On a robot's flat 2 mm plate stand the feet of two arms. I need the block that closes round them and anchors the battery cradle, which hangs under the same plate.

Datum: centre line and drive axis, with -y toward the arms. Each foot is 7.8 mm wide, centred at x = ±16, and runs from y = -78 to -57. Its toe is 6 mm high, and behind it the arm climbs away toward -y at 61 degrees to the plate. The arms are already joined to each other when the block goes on, by a 7.4 mm bar whose centre is at y = -77.2, 11.9 mm above the plate. They are set on the plate afterwards, with the block on their feet.

Two 2.9 x 13 mm tapping screws come up at (±6, -67.5), through the cradle's 2.5 mm tail and the plate. Together they pull with up to 10 N. Stay within x = ±25, y = -80 to -42 and 15 mm of height. Clear the two screw heads on the plate at (±20.5, -50), 5.6 mm wide and 2.4 mm high, and the cradle's wings: behind y = -67 they rise beside the plate, from x = ±22.5 outward, up to 3.6 mm above it. Ten a year, used indoors.

The bar between the arms overhangs the block's rear edge by 1.5 mm, so the block can't come straight down. Each foot gets a pocket that is open toward -y, and the block slides on from the drive end. Do this before the arms are set on the plate, as the two screw heads there would stop the block's side walls. The pockets follow the arm's outline with 0.25 mm of gap all round, enough for a printed face to slide.

PA12 powder printing makes such pockets inside a rounded body with no tool access, and nylon holds tapping screws well. Their pilots are 2.3 mm. After tail and plate, 13 - 2.5 - 2 = 8.5 mm of screw is left in the block, and the pilots are 9.2 mm deep so that the points don't bottom.

The body is a mound 11.5 mm high and about 44 mm wide. Outside each foot its wall is about 2 mm thick at most and thins toward both ends. At the rear I end it at y = -69.5 before it becomes a feather edge. At the toe's outer corner only about 0.6 mm is left, which is at the low end of what powder printing makes. It carries no load there, but go easy on it when the powder is blasted off.

The part in build123d (millimetres):

```python
"""Centre block. The beige mound. It slides over the arms' feet, each in a pocket, and takes the cradle's screws.

x and y are the brief's; z = 0 is 26 mm below the plate's top, on which the block stands.
"""

from math import cos, radians, sin
from build123d import *

TAPPING_PILOT = 2.3
CRADLE_SCREW_L = 13
COVER_H = 24
SHEET = 2
PLATE_TOP = COVER_H + SHEET
CRADLE_SCREWS = [(-6, -67.5), (6, -67.5)]
SHAFT_H = 15  # height of the drive axis above the plate
AXIS_Z = PLATE_TOP + SHAFT_H
WHEELBASE = 96
TRACK_TILT = 15
IDLER_Y = -WHEELBASE * cos(radians(TRACK_TILT))
IDLER_Z = AXIS_Z + WHEELBASE * sin(radians(TRACK_TILT))
PITCH = 8
BEAM_W = 7.8
BEAM_H = 7.4
KNEE_R = 3
JOINER_RIB_D = 7.4
ARM_X = 2 * PITCH
ARM_IN = ARM_X - BEAM_W / 2
FOOT_HEEL = -78
FOOT_TOE = -57
FOOT_H = 6
TOE_R = 2
ARM_RISE = 61
ARM_BEND = 53
SLOPE = Vector(0, cos(radians(ARM_RISE)), -sin(radians(ARM_RISE)))
SIDE_VIEW = Plane((0, IDLER_Y, IDLER_Z), x_dir=SLOPE, z_dir=(1, 0, 0))


def polar(length, angle):
    return Vector(length * cos(radians(angle)), length * sin(radians(angle)))


KNEE = Vector(-PITCH, 0)
TIP = KNEE - polar(2 * PITCH, ARM_BEND)
JOINERS = [Vector(4 * PITCH, 0), KNEE - polar(PITCH, ARM_BEND)]
TAIL_T = 2.5
BLOCK_ROWS = [(0, 21.8, -46, -75), (4, 21.8, -46.5, -74), (8, 21, -49, -72), (10.5, 17.5, -52, -69), (11.5, 11, -56, -65)]  # height, half width, far, near
POCKET_GAP, CHEEK_END = 0.25, -69.5  # round each foot; where the pocket's outer wall ends
ON_FLOOR = (Align.CENTER, Align.CENTER, Align.MIN)
SIDES = (-1, 1)


def beam_outline(*corners):
    """The side of a beam that runs through these hole centres."""
    with BuildSketch() as side:
        for a, b in zip(corners, corners[1:]):
            SlotCenterPoint((a + b) / 2, b, BEAM_H)
        if bends := corners[1:-1]:
            fillet([v for v in side.vertices() if any(BEAM_H / 2 + 0.1 < (Vector(v) - c).length < BEAM_H * 0.6 for c in bends)], KNEE_R)
    return side.sketch


def in_side_view(y, z):
    return SIDE_VIEW.to_local_coords(Vector(0, y, z))


def arm_outline():
    """The bent beam, and the foot on which it stands on the plate."""
    along, up = polar(1, ARM_RISE), polar(1, ARM_RISE + 90)
    heel, toe = in_side_view(FOOT_HEEL, PLATE_TOP), in_side_view(FOOT_TOE, PLATE_TOP)
    toe_top = toe + up * FOOT_H
    ankle = heel - up * (heel.Y + BEAM_H / 2) / up.Y
    instep = toe_top - along * (toe_top.Y - BEAM_H / 2) / along.Y
    with BuildSketch() as side:
        add(beam_outline(TIP, KNEE, JOINERS[0]))
        Polygon((0, -BEAM_H / 2), ankle, heel, toe, toe_top, instep, (0, BEAM_H / 2), align=None)
        for corner, radius in ((instep, KNEE_R), (ankle, KNEE_R), (toe_top, TOE_R)):
            fillet(side.vertices().sort_by_distance(corner)[0], radius)
    return side.sketch


def block_row(height, half, far, near):
    with BuildSketch(Plane.XY.offset(PLATE_TOP + height)) as row:
        with BuildLine():
            right = [(across * half, far - along * (far - near)) for across, along in ((0.5, 0.05), (0.92, 0.31), (1, 0.55), (0.98, 0.83), (0.65, 0.98))]
            Spline((0, far), *right, (0, near), *[(-x, y) for x, y in reversed(right)], periodic=True)
        make_face()
    return row.sketch


with BuildPart() as block:
    loft([block_row(*row) for row in BLOCK_ROWS])
    with BuildSketch(*[SIDE_VIEW.offset(k * ARM_X) for k in SIDES]):
        add(arm_outline())
        offset(amount=POCKET_GAP)
    extrude(amount=BEAM_W / 2 + POCKET_GAP, both=True, mode=Mode.SUBTRACT)
    with Locations(*[(k * (ARM_X + PITCH / 2), CHEEK_END, PLATE_TOP) for k in SIDES]):
        Box(PITCH, 2 * PITCH, 2 * PITCH, align=(Align.CENTER, Align.MAX, Align.MIN), mode=Mode.SUBTRACT)
    with Locations(SIDE_VIEW.location * Pos(JOINERS[0])):
        Cylinder(JOINER_RIB_D / 2 + 0.5, 2 * ARM_IN, mode=Mode.SUBTRACT)
    with Locations(*[(x, y, PLATE_TOP) for x, y in CRADLE_SCREWS]):
        Cylinder(TAPPING_PILOT / 2, CRADLE_SCREW_L - SHEET - TAIL_T + 0.7, align=ON_FLOOR, mode=Mode.SUBTRACT)

result = block.part
```
